Something has to stop a robot's drive belt from wandering inward when it skids round a turn. Please design it as one part that fits both on top of the hull and underneath. We use twenty a year.

The datum is the mounting face, on a line of screws 5 mm inside the belt's edge. On that line the hull has M3 threads at ±60 and ±175 mm from the middle. At ±30 and ±150 mm it has screw heads, 5.7 mm across, which stand on the face. A belly cover begins 5 mm to the other side of the line, and the hull's face ends at ±205 mm underneath and at ±196.7 mm on top.

Measured from the face, the belt's band lies between 3.2 and 7.7 mm underneath the hull, and between 4.7 and 9.2 mm on top. Side push reaches about 230 N. Underneath, the ground is 20.7 mm from the face, and stair edges scrape along.

The belt's edge rubs here all the time, in grit and without grease, so I take acetal, which slides well against polyurethane. It is sawn from bar and drilled in a jig.

The section is 9 mm wide and 12 mm high. At 9 mm it leaves 0.5 mm to the belt on one side and 0.5 mm to the belly cover on the other. At 12 mm it stands 2.8 mm past the belt's back on top of the hull and 4.3 mm past it underneath, so the belt cannot climb over. It still keeps 8.7 mm off the ground.

Over its 392 mm it takes four countersunk M3 screws. Four plain 6.5 mm holes pass over the hull's own screw heads and let a driver reach them. They leave 1.25 mm of wall on each side.

Both ends slope at 45 degrees, since a square end standing 12 mm proud would catch on a stair's edge.

The part in CadQuery (millimetres):

```python
"""Guide strip."""

from math import radians, tan
import cadquery as cq

CLEARANCE = {2.5: 2.9, 3: 3.4, 4: 4.5, 5: 5.5, 6: 6.6}
COUNTERBORE = {3: 6.5, 4: 8.0, 5: 10.0}
SINK = 2.24                     # countersink across, in screw diameters (ISO 10642)
HULL_SCREWS_X, STRIP_SCREWS_X = (-150, -30, 30, 150), (-175, -60, 60, 175)
SLIDE_L = 392
GUIDE_W, GUIDE_T, GUIDE_RAMP = 9, 12, 45


def strip(width, thickness, ramp, wear=0):
    """Ramped at both ends; its plain holes clear the heads of the hull's screws."""
    foot, top = SLIDE_L / 2, SLIDE_L / 2 - thickness / tan(radians(ramp))
    return (
        cq.Workplane("XZ")
        .polyline([(-foot, 0), (foot, 0), (top, thickness), (-top, thickness)])
        .close()
        .extrude(width / 2, both=True)
        .faces(">Z")
        .workplane(origin=(0, 0, thickness))
        .pushPoints([(x, 0) for x in STRIP_SCREWS_X])
        .cskHole(CLEARANCE[3], SINK * 3 + 2 * wear, 90)
        .pushPoints([(x, 0) for x in HULL_SCREWS_X])
        .hole(COUNTERBORE[3])
    )


def make_guide_strip():
    """Guides the belt's inner edge."""
    return strip(GUIDE_W, GUIDE_T, GUIDE_RAMP)


result = make_guide_strip()
```
